Two pins keep an emergency ballast weight from swinging or turning under an underwater vehicle, yet must let it fall freely when a magnet releases it. From the underside of the 4 mm deck above, the 10 kg steel weight hangs between 50 and 106 mm, with two 14 mm holes right through it. The deck has a 6.6 mm hole for each pin, and the hull's outer surface is 120 mm below it. A knock on deck can push the weight sideways with twice its own weight, 200 N, shared by both pins. Sea water reaches everything. Sixteen pins are needed a year.

The pin must never jam in its hole, so play matters more than fit. At 12 mm diameter it leaves 1 mm all round in a 14 mm hole.

It is 118 mm long. The tip stands 12 mm past the weight, which keeps the weight guided over its whole height, and stays 2 mm inside the hull. A 3 mm chamfer at the tip finds the hole when the crew hang the weight back on.

A knock puts 100 N on each pin, 78 mm from the deck: 7.8 N m. At the foot, which is drilled for its thread, that bends the pin with about 49 MPa, well within what 316 bears. An M6 thread 15 mm deep takes a screw from above the deck, and the flat foot steadies the pin against the sheet.

Stainless bar, turned and passivated, keeps the surface smooth in the sea, where rust could hold the weight back.

The model, in OpenSCAD:

```openscad
// Guide pin. Its foot, on the deck's underside, is at z = 0, and z points down toward the tip.

$fn = 96;

GUIDE_D = 12;
GUIDE_LONG = 118;
FOOT_CHAMFER = 0.5;
TIP_CHAMFER = 3;

THREAD_D = 6;
THREAD_DEPTH = 15;
PITCH = 1;
CORE = 5;

eps = 0.01;


module hole(d, depth) {
    translate([0, 0, -eps])
        cylinder(d = d, h = depth + eps);
}


// Blind threads, drilled three pitches deeper.
module tapped(d, depth, core, pitch) {
    hole(d, depth);
    hole(core, depth + 3 * pitch);
}


module pin() {
    r = GUIDE_D / 2;

    difference() {
        rotate_extrude()
            polygon([
                [0, 0],
                [r - FOOT_CHAMFER, 0],
                [r, FOOT_CHAMFER],
                [r, GUIDE_LONG - TIP_CHAMFER],
                [r - TIP_CHAMFER, GUIDE_LONG],
                [0, GUIDE_LONG]
            ]);
        tapped(THREAD_D, THREAD_DEPTH, CORE, PITCH);
    }
}


pin();
```
